Between the drag stage and the blade stages of a vacuum pump, this part carries and centres the stack of fixed blade rows, and lets vent air from the space around that stack into the gas path below the blades. It is clamped on a flat rim of 118 to 133.2 mm, the datum, inside a 134 mm bore; four screw heads, 5.5 mm across and 3 mm high, stand on that rim on a 125 mm circle, and a spinning 110 mm disc rises 1.25 mm above it. The first blade sheet, 110.8 mm across, must lie 7.5 mm up, held by a ring whose 111 mm skirt reaches 1.3 mm below the sheet's seat; the part is lowered over a rotor 107 mm across, and 2,000 are needed a year.

The ring links a wide stage to a narrow one. Its outside, 133.9 mm, centres in the 134 mm bore. On top a collar of 110.9 mm carries the blade sheet and centres the next ring's skirt. The collar is 1.5 mm high, so the skirt ends 0.2 mm short and the clamping force goes through the sheet.

The 108 mm bore passes the 107 mm rotor with 0.5 mm all round. Below it the ring opens to 120 mm for a height of 4 mm, which gives the spinning disc 5 mm around its edge and 2.75 mm above.

Four 6.2 mm holes do two jobs. They clear the screw heads, and they cut 0.6 mm into the 120 mm opening. Vent air comes down each hole and passes inward over the head, where 1 mm of height is free.

It is turned from 6061 tube, which saves boring out a solid blank, and the holes are drilled in a jig.

CAD program (FreeCAD, mm):

```python
"""Vent ring."""

import FreeCAD as App
import Part
from FreeCAD import Vector

RING_PLAY = 0.1
BARREL_BORE = 134
SPIGOT = 8
STACK_Z = 44
SPACER_BORE = 108
REGISTER = 111
REGISTER_H = 1.5
DISC_PITCH = 9.5
DISCS = 4
VENT_RING_Z = SPIGOT + (DISCS - 1) * DISC_PITCH
DRAG_CIRCLE = 125
VENT_HOLE = 6.2


def section(*corners):
    """Half section of a turned piece from its corners: (diameter, height) or (diameter, height, chamfer)."""
    points = [Vector(c[0] / 2, 0, c[1]) for c in corners]
    outline = []
    for before, p, after, corner in zip(points[-1:] + points, points, points[1:] + points[:1], corners):
        outline += [p + (q - p).normalize() * corner[2] for q in (before, after)] if corner[2:] else [p]
    return Part.Face(Part.makePolygon(outline + outline[:1]))


def vent_ring_section():
    top, outside = STACK_Z - VENT_RING_Z, BARREL_BORE - RING_PLAY
    return section((120, 0), (outside, 0), (outside, top - REGISTER_H, 0.5), (REGISTER - RING_PLAY, top - REGISTER_H),
                   (REGISTER - RING_PLAY, top, 0.2), (SPACER_BORE, top), (SPACER_BORE, 4), (120, 4))


axis = Vector(0, 0, 1)
ring = vent_ring_section().revolve(Vector(0, 0, 0), axis, 360)
ring.rotate(Vector(0, 0, 0), axis, 45)  # the seam of the 120 mm opening falls in a vent hole

holes = []
for n in range(4):  # vent air passes over the drag screws' heads
    centre = App.Rotation(axis, 45 + n * 90).multVec(Vector(DRAG_CIRCLE / 2, 0, 0))
    holes.append(Part.makeCylinder(VENT_HOLE / 2, STACK_Z - VENT_RING_Z + 2, centre - axis))

result = ring.cut(holes)
Part.show(result)
```
